- Passes the drive from a reducer's shaft to a rubber coupling disc in an electric transporter.
- Datum: the shaft's shoulder.
- Shaft: 45 mm across and 59 mm long from the shoulder, with a key 14 x 9 x 56 mm set 5.5 mm deep, and an M12 thread in its end.
- Coupling disc: its face is 60 mm from the shoulder. It has a 60 mm bore, and two opposite M10 threads on a 104 mm circle are free for this part.
- Torque 540 N m at most, both ways: the 60 N m brake on the motor's shaft, through the 9:1 reducer. The motor itself gives 476 N m at peak. Speed 333 rpm.
- The disc takes up small errors of line, but this part must run true on the shaft.
- Splashes and damp air.
- 50 a year.

True running decides the process. Bore and hub are turned in one chucking from C45 bar, and the keyway is broached right through.

The key pushes with 540 / 0.0225 = 24 kN on a strip 3.5 mm high and 42 mm long, about 163 N/mm². C45 takes that without hardening. A 70 mm hub leaves 12.5 mm of wall round the bore, and 8.7 mm over the keyway.

The whole part is 60 mm long, 1 mm more than the shaft. A washer on the end screw therefore presses on the flange and draws it against the shoulder. The washer and screw head find room in the disc's bore.

The flange is 130 mm across and 12 mm thick, with two 11 mm holes on the 104 mm circle. Screws enter from the hub's side, where 9 mm is left between an M10 head and the hub. Blackening doesn't spoil the fit, but keeps off damp only while it is oiled, so the part is oiled before it is fitted, and wiped with an oily rag at each service. Oil can swell the disc's rubber, so the flange's face is wiped dry before the disc goes on, and the rag stays clear of the disc.

CAD program (CadQuery, mm):

```python
"""Drive flange."""

import cadquery as cq

SLAB = 12
CLEAR = {3: 3.4, 4: 4.5, 6: 6.6, 8: 9, 10: 11, 12: 13.5}
OUTPUT_D = 45
OUTPUT_KEY = (56, 14, 9)
DRIVE_HUB = 48
DRIVE_FLANGE_D = 130
DRIVE_HUB_D = 70
DISC_CIRCLE = 104
OUTPUT_KEYWAY_DEEP = 3.8
FLANGE_LONG = DRIVE_HUB + SLAB


def turned(*profile):
    """A round piece about z from the corners (radius, z) of its section."""
    return cq.Workplane("XZ").polyline(profile).close().revolve(360, (0, 0), (0, 1))


hub = turned((OUTPUT_D / 2 + 1, 0), (DRIVE_HUB_D / 2 - 1, 0), (DRIVE_HUB_D / 2, 1), (DRIVE_HUB_D / 2, DRIVE_HUB), (DRIVE_FLANGE_D / 2, DRIVE_HUB), (DRIVE_FLANGE_D / 2, FLANGE_LONG), (OUTPUT_D / 2, FLANGE_LONG), (OUTPUT_D / 2, 1))
keyway = cq.Workplane("XY").box(OUTPUT_D / 2 + OUTPUT_KEYWAY_DEEP, OUTPUT_KEY[1], FLANGE_LONG, centered=(False, True, False))  # keyway to DIN 6885
holes = (
    cq.Workplane("XY")
    .polarArray(DISC_CIRCLE / 2, 0, 360, 2)
    .circle(CLEAR[10] / 2)
    .extrude(FLANGE_LONG)
)

result = hub.cut(keyway).cut(holes)
```
